Two AA cells lie side by side, head to tail, in a toy's battery bay. One piece at the bay's end wall joins the plus of one to the minus of the other.

- Datum: the bay's floor, midway between the cells. Cell axes are 7.5 mm to each side and 7.15 mm up.
- The floor is 1.2 mm thick. Against the end wall it has a slot, 3.2 x 0.6 mm, at the middle.
- Two ribs flank the plus cell's axis, from 3.3 to 4.3 mm on each side of it, 9.3 mm high. They keep a reversed cell away. The plus cell may be on either hand.
- On the minus side a coil spring, 5.2 mm across, is soldered on. It pushes with about 6 N.
- Current: up to 1.5 A.
- The door closes 14.7 mm above the floor.
- Needed: 400,000 a year.

This is a flat conductor that must take solder and stay clean at the touching points: brass C260 strip, 0.4 mm thick, stamped and nickel plated.

The plate is 21.2 mm wide and 12 mm high, so it covers both cell axes and ends 0.2 mm short of the outer rib. The inner rib would foul it, so a notch 1.4 mm wide and 9.5 mm high clears that rib by 0.2 mm. There is a notch on each side, because the plus cell can be on either hand.

Above the notch 2.5 mm of strip remains. At 1.5 A that is 1.5 / (2.5 x 0.4) = 1.5 A/mm², which is little. Each end pad is 6.2 mm wide and takes the 5.2 mm spring.

A 3 mm tab goes down through the slot and is folded flat under the floor. It holds the plate without a screw. The fold's inner radius is 0.2 mm.

The part in FreeCAD (millimetres):

```python
"""Bridge contact. x runs across the cells, y up from the bay's floor, and z from the end wall toward the cells."""

import math
import FreeCAD as App
import Part
from FreeCAD import Vector

THIN = 1.2  # the bay's floor
PLAY = 0.2  # between the plate and the ribs


def LEFT(u, v, h): return Vector(h, u, v)


def UP(u, v, h): return Vector(u, v, h)


def both(half):
    """A symmetric outline from its right half."""
    return half + [(-u, *rest) for u, *rest in reversed(half) if u]


def corners(points):
    """Start, corner, end and radius of each square corner."""
    flat = [Vector(u, v, 0) for u, v, r in points]
    out = []
    for o, p, q, (u, v, r) in zip(flat[-1:] + flat[:-1], flat, flat[1:] + flat[:1], points):
        out.append((p + (o - p).normalize() * r, p, p + (q - p).normalize() * r, r))
    return out


def outline(view, points, h):
    """The closed wire of an outline, at height h."""
    edges, rounds = [], corners(points)
    at = lambda p: view(p.x, p.y, h)
    for (a, p, b, r), following in zip(rounds, rounds[1:] + rounds[:1]):
        if r:
            centre = a + b - p
            middle = centre + (p - centre).normalize() * r
            edges.append(Part.Arc(at(a), at(middle), at(b)).toShape())
        edges.append(Part.LineSegment(at(b), at(following[0])).toShape())
    return Part.Wire(edges)


CELL_PITCH = 15
PLATE_T, PLATE_H, TAB_W, TAB_L, SLOT_T = 0.4, 12, 3, 4.6, 0.6
POLE_RIB_U = 3.3
POLE_RIB_W = 1
POLE_RIB_H = 9.3
TERMINAL_W, FOLD_R = 2 * (POLE_RIB_U - PLAY), SLOT_T - PLATE_T
BRIDGE_W = CELL_PITCH + TERMINAL_W
FOLD_V = FOLD_R - THIN - 0.02
FOLD_END = SLOT_T + TAB_L + FOLD_V - math.pi / 2 * (FOLD_R + PLATE_T / 2)


def contact_outline(width, tab):
    """A bridge is notched for the inner ribs."""
    u1 = width / 2 - TERMINAL_W
    u0, top = u1 - POLE_RIB_W - 2 * PLAY, POLE_RIB_H + PLAY
    notch = [(u0, 0, 0.4), (u0, top, 0.5), (u1, top, 0.5), (u1, 0, 0.4)]
    return both([(TAB_W / 2, -tab, 0), (TAB_W / 2, 0, 0), *notch, (width / 2, 0, 0.8), (width / 2, PLATE_H, 1.5)])


def contact(width):
    """Its tab passes through the bay's floor, and is then folded over."""
    inner, outer = FOLD_V - FOLD_R, FOLD_V - SLOT_T
    plate = Part.Face(outline(UP, contact_outline(width, 0.1), 0)).extrude(Vector(0, 0, PLATE_T))
    fold = [(0, 0, 0), (outer, 0, SLOT_T), (outer, FOLD_END, 0), (inner, FOLD_END, 0), (inner, PLATE_T, FOLD_R), (0, PLATE_T, 0)]
    tab = Part.Face(outline(LEFT, fold, -TAB_W / 2)).extrude(Vector(TAB_W, 0, 0))
    return plate.fuse(tab).removeSplitter()


result = contact(BRIDGE_W)
Part.show(result)
```
